This plate lies on the floor under a motorised turntable and carries everything below the disc. Datum: turntable axis, upper face; mm.
- M8 posts, screwed from below: six on radius 160 from 0°; four at (±128, 425) and (±128, 552).
- Eight castors on radius 525 from 22.5°, holes 60 radially by 80 across, 5.5 mm tapping screws.
- Four handles on the diagonals, radius 620, M6 at 117 centres.
- Drawer: M8 threads at (-564, 52) and (-564, -76).
- Cable wall, 4 thick, inner radius 140, to be glued upright.
- Clips, 4.2 mm screws: (210, 96), (188, 134), (511, 321), (489, 359). Sensor bracket, same screws: (-163, 308), (-185, 295).
- The motor unit reaches up to 8 below the face within x -38 to 60, y 343 to 562.

Each castor presses with 480 N. Floor space 1,500 square, dry room, 25 a year.

The floor supports the plate, so it needs thickness for screws and recesses more than for bending. I choose 22 mm varnished plywood, routed: it holds tapping screws, and 25 a year justify no tooling.

A 1,200 mm square takes in all the castors. Its corners are cut by 210 mm, which puts the cut edge 700 mm from the axis, behind the handles at 620.

Screws for posts and handles are countersunk from below so that the plate lies flat. Castors, clips and sensor bracket get pilot holes. The drawer's two M8 threads are inserts in 10.5 mm holes, because its bolts come out at each service.

The motor unit dips up to 8 mm into the plate. A pocket 112 × 232 mm and 10 mm deep gives it 2 mm of air and leaves 12 mm of wood. The cable wall stands in a ring groove 5 mm deep, with 0.2 mm for glue on each side.

Holes and outline are cut from below, then pocket and groove from above.

CAD program (CadQuery, mm):

```python
"""Base plate. Its origin is on the turntable axis at the underside, so the brief's datum, the upper face, is at z = 22."""

import math
import cadquery as cq


def polar(radius, count, start=0):
    turns = [math.radians(start + k * 360 / count) for k in range(count)]
    return [(radius * math.cos(a), radius * math.sin(a)) for a in turns]


def mirrored(*points):
    return [(side * x, y) for x, y in points for side in (1, -1)]


def corners(x, y):
    return mirrored((x, y), (x, -y))


CLEAR = {3: 3.4, 4: 4.5, 5: 5.5, 6: 6.6, 8: 9}
SINK = 2.24
PILOT = {3: 2.1, 4: 2.8, 4.2: 3, 5.5: 4}
GLUE_GAP = 0.2
BASE_W, BASE_CUT, BASE_T = 1200, 210, 22
CASTORS = 8
CASTOR_R = 525
CASTOR_HOLES = corners(30, 40)
CASTOR_ANGLES = [(k + 0.5) * 360 / CASTORS for k in range(CASTORS)]
CASTOR_PLACES = [(*polar(CASTOR_R, 1, a)[0], a) for a in CASTOR_ANGLES]
HANDLE_R = 620
HANDLE_SPAN = 117
HANDLE_PLACES = [(*polar(HANDLE_R, 1, 135 + 90 * k)[0], 45 + 90 * k) for k in range(4)]
WELL_R = 140
WELL_T = 4
WELL_GROOVE = 5
CLIP_R = 230
CLIP_SCREW_X = 22
CLIPS = [(*polar(CLIP_R, 1, 30)[0], -60), (500, 340, -60)]
BEARING_POSTS = polar(160, 6)
DOG_ANGLE = 120
HOME_BRACKET_R = 320
HOME_BRACKET_HOLES = mirrored((13, 28))
DRIVE_Y = 516
JACK_X = 128
JACK_POST_Y = 36
DRIVE_POSTS = mirrored((JACK_X, JACK_POST_Y), (JACK_X, -91))
DRIVE_POCKET, DRIVE_POCKET_AT, DRIVE_POCKET_CORNER = (112, 232, 10), (10, DRIVE_Y - 63), 12
INSERT_HOLE = 10.5
SLED_AT = (-372, 0, -90)
SLED_BOLTS = [(-52, -192), (76, -192)]


def spots(place, points):
    """Where points of a placed part lie, seen from above."""
    x, y, turn = place
    c, s = math.cos(math.radians(turn)), math.sin(math.radians(turn))
    return [(x + c * px - s * py, y + s * px + c * py) for px, py in points]


def underside(points):
    """The same points in the axes of the lower face, where y is reversed."""
    return [(x, -y) for x, y in points]


DRIVE_AT = (0, DRIVE_Y, 0)
HOME_BRACKET_AT = (*polar(HOME_BRACKET_R, 1, DOG_ANGLE)[0], DOG_ANGLE - 90)
POSTS = BEARING_POSTS + spots(DRIVE_AT, DRIVE_POSTS)
CASTOR_SCREWS = [p for place in CASTOR_PLACES for p in spots(place, CASTOR_HOLES)]
HANDLE_SCREWS = [p for place in HANDLE_PLACES for p in spots(place, mirrored((HANDLE_SPAN / 2, 0)))]
SLED_INSERTS = spots(SLED_AT, SLED_BOLTS)
CLIP_SCREWS = [p for clip in CLIPS for p in spots(clip, mirrored((CLIP_SCREW_X, 0)))]
HOME_BRACKET_SCREWS = spots(HOME_BRACKET_AT, HOME_BRACKET_HOLES)
WELL_GROOVE_R = (WELL_R - GLUE_GAP, WELL_R + WELL_T + GLUE_GAP)

plate = (
    cq.Workplane("XY")
    .rect(BASE_W, BASE_W)
    .extrude(BASE_T)
    .edges("|Z")
    .chamfer(BASE_CUT)
)

plate = (
    plate.faces("<Z")
    .workplane(origin=(0, 0, 0))
    .pushPoints(underside(POSTS))
    .cskHole(CLEAR[8], SINK * 8, 90)
    .faces("<Z")
    .workplane(origin=(0, 0, 0))
    .pushPoints(underside(HANDLE_SCREWS))
    .cskHole(CLEAR[6], SINK * 6, 90)
)

plate = (
    plate.faces(">Z")
    .workplane(origin=(0, 0, 0))
    .pushPoints(CASTOR_SCREWS)
    .hole(PILOT[5.5])
    .faces(">Z")
    .workplane(origin=(0, 0, 0))
    .pushPoints(CLIP_SCREWS + HOME_BRACKET_SCREWS)
    .hole(PILOT[4.2])
    .faces(">Z")
    .workplane(origin=(0, 0, 0))
    .pushPoints(SLED_INSERTS)
    .hole(INSERT_HOLE)
)

drive_pocket = (
    cq.Workplane("XY", origin=(*DRIVE_POCKET_AT, BASE_T - DRIVE_POCKET[2]))
    .box(*DRIVE_POCKET, centered=(True, True, False))
    .edges("|Z")
    .fillet(DRIVE_POCKET_CORNER)
)
well_groove = (
    cq.Workplane("XY", origin=(0, 0, BASE_T))
    .circle(WELL_GROOVE_R[1])
    .circle(WELL_GROOVE_R[0])
    .extrude(-WELL_GROOVE)
)

result = plate.cut(drive_pocket).cut(well_groove)
```
